Two equal plates are wanted for each quadcopter, 1,000 a year. One is the upper deck. The other hangs below the body and holds the battery.

Interfaces, in mm from the plate's centre:
- Four standoffs, 5 in diameter with M3 threads, at (±52, ±52). They meet the inner face.
- The outer face must stay flat at the standoffs, as customers lay equipment on it.
- Leg braces with M3 threads under the lower plate, at (±10, ±56).
- The legs pass about 80 to either side, which limits the width.
- Packs up to 60 wide lie lengthwise, held by 20 wide straps. Users also strap down other things.

The lower plate carries 42 N of battery and payload, or 54 N at full thrust. It is used outdoors in dry weather.

One pattern serves both places if it has the strap slots and the brace holes, so the shop makes a single plate and turns one over.

It is routed from 2 mm phenolic laminate, 128 x 120 mm. That leaves 4 mm from the brace screws' centres to the edge and stays well inside the legs.

Sixteen slots of 27 x 3 mm take a 20 mm strap with room to shift it. The four at y = ±33.5 mm bring the straps down just outside a 60 mm pack.

The slots weaken the plate most at y = 5 mm, where slots and windows leave 54 mm of width. Taking 54 N as a central load over the 104 mm span, the moment there is 27 x 47 = 1,270 N mm. Over 36 mm³ that is 35 MPa, which the laminate bears.

The standoff holes are countersunk to 6.7 mm, so M3 heads lie flush in the outer face. Small holes of 2.7 mm are left for accessories.

CAD program (FreeCAD, mm):

```python
"""Deck. The upper deck; turned over, it is the battery plate."""

import FreeCAD as App
import Part
from FreeCAD import Vector

M3_CLEAR = 3.2
M3_SINK = 6.7
M25_CLEAR = 2.7
PLATE_T = 2
DECK_L, DECK_W, DECK_CORNER = 128, 120, 10
POST_AT = 52
STRAP_SLOT = (27, 3)
DECK_SLOTS = [(32.5, 5), (46.5, 21.5), (36, 33.5), (32.5, 50)]
DECK_WINDOW, DECK_WINDOW_AT = (10, 17), 56
DECK_SMALL_HOLES = [(29, 21.5), (29, 43), (43, 29), (60, 37)]
DECK_SPARE_HOLE = (13.5, 51)
BRACE_SCREW = (10, 56)


def quad(*points):
    """Each point with its mirror images about both axes."""
    return sorted({(sx * x + 0.0, sy * y + 0.0) for x, y in points for sx in (1, -1) for sy in (1, -1)})


def round_upright_edges(solid, radius):
    """Fillet the vertical edges of a straight prism."""
    height = solid.BoundBox.ZLength
    return solid.makeFillet(radius, [e for e in solid.Edges if e.BoundBox.ZLength > height / 2])


def slot(x, y, length, width):
    """Cutter for a slot along x, rounded at both ends."""
    r = width / 2
    a = length / 2 - r
    wire = Part.Wire([
        Part.LineSegment(Vector(-a, -r, 0), Vector(a, -r, 0)).toShape(),
        Part.Arc(Vector(a, -r, 0), Vector(a + r, 0, 0), Vector(a, r, 0)).toShape(),
        Part.LineSegment(Vector(a, r, 0), Vector(-a, r, 0)).toShape(),
        Part.Arc(Vector(-a, r, 0), Vector(-a - r, 0, 0), Vector(-a, -r, 0)).toShape(),
    ])
    return Part.Face(wire).extrude(Vector(0, 0, PLATE_T + 2)).translated(Vector(x, y, -1))


def window(x, y, length, width, radius):
    """Cutter for a rectangular window with rounded corners."""
    box = Part.makeBox(length, width, PLATE_T + 2, Vector(x - length / 2, y - width / 2, -1))
    return round_upright_edges(box, radius)


def hole(x, y, diameter):
    """Cutter for a round through hole."""
    return Part.makeCylinder(diameter / 2, PLATE_T + 2, Vector(x, y, -1))


POSTS = quad((POST_AT, POST_AT))

hl, hw, c = DECK_L / 2, DECK_W / 2, DECK_CORNER
corners = [
    (hl - c, -hw), (hl, -hw + c), (hl, hw - c), (hl - c, hw),
    (-hl + c, hw), (-hl, hw - c), (-hl, -hw + c), (-hl + c, -hw),
]
outline = Part.makePolygon([Vector(x, y, 0) for x, y in corners + corners[:1]])
deck = round_upright_edges(Part.Face(outline).extrude(Vector(0, 0, PLATE_T)), 2)

cutters = [slot(x, y, *STRAP_SLOT) for x, y in quad(*DECK_SLOTS)]
cutters += [window(x, y, *DECK_WINDOW, 1.2) for x, y in quad((DECK_WINDOW_AT, 0))]
cutters += [hole(x, y, M25_CLEAR) for x, y in quad(*DECK_SMALL_HOLES)]
cutters += [hole(x, y, M3_CLEAR) for x, y in quad(DECK_SPARE_HOLE, BRACE_SCREW) + POSTS]
deck = deck.cut(cutters)

# 90 degree countersinks: each cone is as deep as its radius
sink_r = M3_SINK / 2
deck = deck.cut([Part.makeCone(0, sink_r, sink_r, Vector(x, y, PLATE_T - sink_r)) for x, y in POSTS])

result = deck
Part.show(result)
```
